Between the foot and the air inlet of a wood-fired samovar sits a hollow waist. It carries the boiler, and ash falls through it. Heights are from the floor of the recess in the deck of the base.

- Below: a flat round recess in the deck, Ø111.4 and 0.76 mm deep. The stem is welded there.
- Above: the neck stands on the stem at 44.8 mm. A collar under the neck, Ø53.5 and 3 mm long, points down into the stem. Its root radius runs out at Ø55, and the stem must centre it.
- Load: about 100 N downward.
- The ash pan's tongues sweep inside the stem. Keep Ø97 clear up to 4 mm above the recess's floor.
- Ash that heaps above the pan must stay inside.
- Visible, outdoors, warm and dry. The yearly need is 20,000.

Load hardly matters here: 100 N on a 0.76 mm wall about 62 mm across is less than 1 MPa. Shape and centring decide the part.

It is drawn in two steps from stainless 304, trimmed, pierced and buffed. The wall only widens on its way down, from a waist of about Ø62 to a foot of Ø111, so it comes off the punch without an undercut. It has no side openings, so heaped ash stays in.

The top is turned in to a flat ring with a Ø55 hole. That is exactly where the root radius of the neck's collar ends, so the neck centres itself and still sits flat. The foot is a flat flange as thick as the recess is deep; it lies flush with about 0.2 mm of play and needs no jig to centre it for welding. Just above the foot the inside is about Ø100, clear of the tongues.

The model, in CadQuery:

```python
"""Stem. Heights here are from the table; the floor of the base's recess, the brief's datum, is at 35.24 mm."""

import math

import cadquery as cq

SHELL_T = 0.76
BASE_Z = 36
WAIST_Z = 80
WAIST_HOLE = 55
STEM_R = 55.5
STEM = [(WAIST_HOLE / 2, WAIST_Z, 0), (31, WAIST_Z, 2.5), (33, 58, 35), (50.3, 41, 4), (52, BASE_Z, 2), (STEM_R, BASE_Z, 0)]


def sheet_section(corners, t):
    """The section of a sheet that lies left of a line through (x, y, corner radius); right of it if t is negative."""
    points = [cq.Vector(x, y) for x, y, _ in corners]
    dirs = [(b - a).normalized() for a, b in zip(points, points[1:])]

    # Each point of the line with its direction of travel: start, three per corner arc, end
    line = [(points[0], dirs[0])]
    for p, u, v, (_, _, r) in zip(points[1:-1], dirs, dirs[1:], corners[1:-1]):
        half = u.getAngle(v) / 2
        setback = r * math.tan(half)
        middle = p + (v - u).normalized() * (r / math.cos(half) - r)
        line += [(p - u * setback, u), (middle, (u + v).normalized()), (p + v * setback, v)]
    line.append((points[-1], dirs[-1]))

    near = [(p.x, p.y) for p, d in line]
    far = [(p.x - t * d.y, p.y + t * d.x) for p, d in reversed(line)]

    section = cq.Workplane("XZ").moveTo(*near[0])
    for i in range(1, len(near) - 1, 3):
        section = section.lineTo(*near[i]).threePointArc(near[i + 1], near[i + 2])
    section = section.lineTo(*near[-1]).lineTo(*far[0])
    for i in range(1, len(far) - 1, 3):
        section = section.lineTo(*far[i]).threePointArc(far[i + 1], far[i + 2])
    return section.lineTo(*far[-1]).close()


section = sheet_section(STEM, -SHELL_T)

result = section.revolve(360, (0, 0, 0), (0, 1, 0))
```
